- Locks a square plate on a fine-threaded barrel after the setter has turned it to depth.
- It sits in an M6 x 0.75 thread through the plate's edge. From the barrel's thread crests to the plate's outer face is 6 mm.
- It carries a brass tip that does the pressing. The tip's head is 4.5 mm across and 0.8 mm thick; its stem is 3.03 mm across and 1.8 mm long, and must stay in the screw when it is backed off.
- Tightened and freed by hand from outside, often. It mustn't stand out of the plate when locked.
- Coolant mist and grinding dust.
- 300 a year.

The tip's head takes 0.8 mm of the 6 mm wall. A screw 5 mm long then ends 0.2 mm below the plate's face when locked.

The stem needs a hole in the screw's point. I ream it to 3 mm, 2 mm deep, so the 3.03 mm stem presses in and stays. The 2.8 mm drill before the reamer runs 0.6 mm deeper, to 2.6 mm, and must be a flat-bottomed one. That rules out a hexagon socket: one 2.5 mm deep would break into this hole. A plain slot, 1 mm wide and 1.5 mm deep, leaves 0.9 mm of solid steel between the two. The 118° point of an ordinary drill would go 0.84 mm deeper and leave only 0.06 mm under the slot.

The screw is turned from 42CrMo4, which stands repeated tightening in so short a length. The slot is milled after parting off. Both ends have 0.4 mm chamfers to start the thread, and the surface is blackened.

The part in FreeCAD (millimetres):

```python
"""Lock screw."""

import FreeCAD as App
import Part
from FreeCAD import Vector

LOCK_D = 6
LOCK_SLOT_W = 1
LOCK_L, LOCK_SLOT_L, LOCK_END = 5, 1.5, 0.4  # M6 x 0.75, as long as the plate's wall allows
PAD_STEM = 3
PAD_HOLE_L, REAM_STOCK, REAM_CLEAR = 2, 0.2, 0.6

bottom = Vector(0, 0, -LOCK_L)

screw = Part.makeCylinder(LOCK_D / 2, LOCK_L, bottom)
screw = screw.makeChamfer(LOCK_END, [e for e in screw.Edges if isinstance(e.Curve, Part.Circle)])

# The slot runs out past the screw on both sides
slot_len = LOCK_D + 2
slot = Part.makeBox(LOCK_SLOT_W, slot_len, LOCK_SLOT_L + 1,
                    Vector(-LOCK_SLOT_W / 2, -slot_len / 2, -LOCK_SLOT_L))
screw = screw.cut(slot)

hole = Part.makeCylinder((PAD_STEM - REAM_STOCK) / 2, PAD_HOLE_L + REAM_CLEAR, bottom)
counterbore = Part.makeCylinder(PAD_STEM / 2, PAD_HOLE_L, bottom)
screw = screw.cut(hole.fuse(counterbore)).removeSplitter()

result = screw
Part.show(result)
```
